- Contact under a floor robot's nose, through which a dock charges it at 19 V, 0.7 A.
- Datum: middle of the pad on the belly's outer face, z up.
- Belly: 3 mm of ABS with two slots, each 5.6 mm wide. The web between them is 15.2 mm, and each slot is 1.2 mm across.
- The slots' lower inner edges have a 0.6 mm chamfer.
- A lead is soldered on inside the robot, above z 3.
- The dock's pins press from below and slide a little. The belly sometimes rubs on door sills.
- Damp floors beside a wet mop.
- Two per robot, 240,000 a year.

The pad has to be contact, clip and solder tag at once. Phosphor bronze is springy enough to grip and solders well. At this number it is blanked and bent from strip, then nickel plated against damp.

The flat face is 13.6 × 16 mm and 0.4 mm thick, and it stands only that far below the belly. Two tabs, 5 mm wide, turn up with an inside radius of 0.8 mm, twice the thickness. The slots' chamfers clear the bends but for their own edges, which overlap them by less than 0.03 mm; the ABS gives that much as the pad is pressed home.

The tabs' inner faces are 15.2 mm apart, the width of the web. Bent slightly past square, they pinch it and need no screw or glue. They end 6.6 mm above the belly's outer face, so 3.6 mm stands free inside for the lead. One tab's section of 2 mm² carries 0.7 A with ease.

CAD program (build123d, mm):

```python
"""Charging pad. The origin is in the middle of its underside, 0.4 mm below the belly's outer face; z points up."""

import math
from build123d import *

DRAFT = 0.6
PAD_SIZE = 16
PAD_THICK = 0.4
PAD_BEND = 0.8
PAD_TAB = (5, 7)


def outline(*steps):
    """A face through points; a pair of points is an arc through the first to the second."""
    edges, at = [], steps[0]
    for step in (*steps[1:], steps[0]):
        arc = isinstance(step[0], (tuple, Vector))
        end = step[1] if arc else step
        if (Vector(end) - Vector(at)).length > 1e-6:
            edges.append(Edge.make_three_point_arc(at, *step) if arc else Edge.make_line(at, end))
        at = end
    face = Face(Wire(edges))
    return face if face.normal_at().Z > 0 else -face


def rect(x0, x1, y0, y1, r=0):
    face = outline((x0, y0), (x1, y0), (x1, y1), (x0, y1))
    return face.fillet_2d(r, face.vertices()) if r else face


def polar(r, angle, about=(0, 0)):
    return (about[0] + r * math.cos(math.radians(angle)), about[1] + r * math.sin(math.radians(angle)))


def prism(face, z0, z1, draft=DRAFT):
    """The sketch extruded from z0 to z1, narrowing on the way by the draft."""
    solid = Solid.extrude(Pos(0, 0, z0) * face, (0, 0, z1 - z0))
    sides = [side for side in solid.faces() if abs(side.normal_at().Z) < 0.5]
    return solid.draft(sides, Plane((0, 0, z0), z_dir=(0, 0, z1 - z0)), draft) if draft else solid


def block(x0, x1, y0, y1, z0, z1, r=0, draft=DRAFT):
    return prism(rect(x0, x1, y0, y1, r), z0, z1, draft)


def slab(x0, x1, y0, y1, z0, z1, r=0):
    return block(x0, x1, y0, y1, z0, z1, r, 0)


def across(face, y0, y1):
    """A sketch (x, z) extruded along y."""
    return Plane.XZ * prism(face, -y0, -y1, 0)


def join(*solids):
    add(list(solids))


half, outer = PAD_SIZE / 2, PAD_BEND + PAD_THICK
centre = (half - outer, outer)
tab = outline((centre[0], 0), (polar(outer, -45, centre), (half, outer)), (half, PAD_TAB[1]), (half - PAD_THICK, PAD_TAB[1]), (half - PAD_THICK, outer), (polar(PAD_BEND, -45, centre), (centre[0], PAD_THICK)))
with BuildPart() as pad:
    join(slab(outer - half, half - outer, -half, half, 0, PAD_THICK, 1.5), *[Rot(0, 0, turn) * across(tab, -PAD_TAB[0] / 2, PAD_TAB[0] / 2) for turn in (0, 180)])

result = pad.part
```
